One piece must line up a stepper motor, a screw's bearings and a base plate. Datum: middle of the motor's face, y along the screw, in mm.

- Motor: 28 square, 22 pilot 1.5 high, M2.5 screws on a 23 square.
- Coupling: 12 diameter, y 2.1 to 14.5, its clamp screw at y 12.5 worked from above.
- Locknut: 7 hexagon, y 14.6 to 16.8, tightened with a socket from the motor's side.
- Bearings: two 4 × 12 × 4, y 16.8 to 24.8, outer rings clamped by a cap with M2 screws on 15 × 8. Ring faces start at 9.6 diameter.
- Base: 15 below the axis; M3 from below at x ±11, y 10; 3 mm dowels at x ±11, y 16, standing 4.5 high.
- A carriage comes as near as y 20.5. A notch in it, x −13 to 9, lets you reach y 26.5; rails pass 8 below and 7.5 above the axis there.
- A cross slide on the carriage overhangs the bracket: it comes as near as y 16, 8 above the axis, and its rail as near as y 19.5, 7.5 above.

Thrust is 565 N either way. Make 900 a year.

Alignment decides the process. Motor pilot, bearing seat, cap threads and sole are milled in one set-up from a 6061 block, then anodised.

The 22 mm pilot bore runs on as a chamber to y 16.9, wide enough for a socket on the locknut. The body is only 7 mm high above the axis, so the chamber is open on top for the coupling's screw. A 6 mm plate rises to full height for the motor.

The bearing seat starts 0.1 mm behind the rings' front face, so the cap clamps them. It lies mostly in a 14 mm round nose with a 1 mm wall, ending at y 26, where a 1.2 mm lip backs the rings. Nothing much taller would pass between the rails.

At 15 mm height, the thrust pulls each foot screw with 565 × 15 / 10 / 2 = 424 N. One dowel sits in a round hole and places the bracket. The other sits in a slot and only squares it, so small pitch errors do not jam.

CAD program (CadQuery, mm):

```python
"""Motor bracket. Its zero is the middle of the motor's face; the screw runs along +y."""

from math import radians, tan
import cadquery as cq

PITCH = {2: 0.4, 2.5: 0.45, 3: 0.5, 4: 0.7}
LEAD_IN = 0.3
REAM_SHORT = 0.5  # a blind hole is drilled so much deeper than it is reamed
BASE_T = 8
PROUD = 0.1  # an outer ring stands out of its seat, so that its clamp bears on it
AXIS_Z = 23
MOTOR_W = 28
MOTOR_CORNER = 1.5
MOTOR_PITCH = 23
MOTOR_PILOT = 22
BRACKET_PLATE, BRACKET_L, NOSE_END, NOSE_D, HOUSING_TOP = 6, 20, 26, 14, 7
FOOT_HOLE, FOOT_SCREW, FOOT_DOWEL = 11, 10, 16
FOOT_DOWEL_D = 3
FOOT_DOWEL_DEPTH = 5.5
FOOT_DOWEL_SLOT = FOOT_DOWEL_D + 0.4  # one dowel places the bracket; the other, in a slot that points at the first, only squares it
BEARING_OD = 12
BEARING_H = 4
BEARING_OUTER_LAND = 9.6
BEARING_AT = 16.8
CHAMBER_END, SEAT_END = BEARING_AT + PROUD, BEARING_AT + 2 * BEARING_H
CAP_SCREWS = (15, 8)


def grid(x, y):
    """The four corners of a rectangle about the origin."""
    return [(i * x / 2, j * y / 2) for i, j in ((1, 1), (-1, 1), (-1, -1), (1, -1))]


def block(x0, x1, y0, y1, z0, z1):
    return cq.Workplane(origin=(x0, y0, z0)).box(x1 - x0, y1 - y0, z1 - z0, centered=False)


def bore(d, depth, lead_in=0.0):
    """The cutter of a flat-bottomed hole down from the origin."""
    tool = cq.Workplane().circle(d / 2).extrude(-depth)
    if lead_in:
        tool = tool.union(
            cq.Solid.makeCone(d / 2, d / 2 + lead_in, lead_in, pnt=cq.Vector(0, 0, -lead_in))
        )
    return tool


def drill_depth(size, thread):
    return thread + 2 * PITCH[size]


def drilled(d, depth):
    """The cutter of a blind hole with its drill point."""
    tip = d / 2 * tan(radians(20))
    return bore(d, depth).union(
        cq.Solid.makeCone(0, d / 2, tip, pnt=cq.Vector(0, 0, -depth - tip))
    )


def blind_thread(size, thread):
    return bore(size, thread).union(drilled(size - PITCH[size], drill_depth(size, thread)))


def from_motor(points, y=0):
    """Places on a plane along the screw, with holes running towards +y."""
    return [cq.Location(cq.Vector(x, y, z), cq.Vector(1, 0, 0), 90) for x, z in points]


def from_below(points, z=0):
    return [cq.Location(cq.Vector(x, y, z), cq.Vector(1, 0, 0), 180) for x, y in points]


def cut_at(body, places, tool):
    for place in places:
        body = body.cut(cq.Workplane(obj=tool.val().moved(place)))
    return body


BOLT_THREAD = 5.7
FOOT_THREAD = 6.1

half, floor = MOTOR_W / 2, BASE_T - AXIS_Z
centre = [(0, 0)]
motor_holes = grid(MOTOR_PITCH, MOTOR_PITCH)

bracket = (
    block(-half, half, 0, BRACKET_PLATE, floor, half)
    .edges("|Y and >Z")
    .chamfer(MOTOR_CORNER)
    .union(block(-half, half, 0, BRACKET_L, floor, HOUSING_TOP))
    .union(cq.Workplane("XZ").circle(NOSE_D / 2).extrude(-NOSE_END))
    .edges(">Y")
    .chamfer(LEAD_IN)
)

# NEMA 11 pilot; it runs on as the chamber, open on top for the coupling's clamp screw
bracket = cut_at(bracket, from_motor(centre), bore(MOTOR_PILOT, CHAMBER_END, LEAD_IN))
bracket = cut_at(
    bracket, from_motor(centre, CHAMBER_END), bore(BEARING_OD, SEAT_END - CHAMBER_END, LEAD_IN)
)
bracket = cut_at(
    bracket, from_motor(grid(*CAP_SCREWS), CHAMBER_END), bore(2, BRACKET_L - CHAMBER_END)
)
bracket = cut_at(bracket, from_motor(centre), bore(BEARING_OUTER_LAND, NOSE_END))
bracket = cut_at(bracket, from_motor(motor_holes[:2]), bore(2.5, BRACKET_PLATE))
bracket = cut_at(bracket, from_motor(motor_holes[2:]), blind_thread(2.5, BOLT_THREAD))

bracket = cut_at(
    bracket,
    from_below([(-FOOT_HOLE, FOOT_SCREW), (FOOT_HOLE, FOOT_SCREW)], floor),
    blind_thread(3, FOOT_THREAD),
)
bracket = cut_at(
    bracket,
    from_below([(-FOOT_HOLE, FOOT_DOWEL), (FOOT_HOLE, FOOT_DOWEL)], floor),
    bore(FOOT_DOWEL_D, FOOT_DOWEL_DEPTH, LEAD_IN).union(
        drilled(FOOT_DOWEL_D - 0.2, FOOT_DOWEL_DEPTH + REAM_SHORT)
    ),
)
bracket = bracket.cut(
    cq.Workplane(origin=(FOOT_HOLE, FOOT_DOWEL, floor))
    .slot2D(FOOT_DOWEL_SLOT, FOOT_DOWEL_D)
    .extrude(FOOT_DOWEL_DEPTH)
)

result = bracket
```
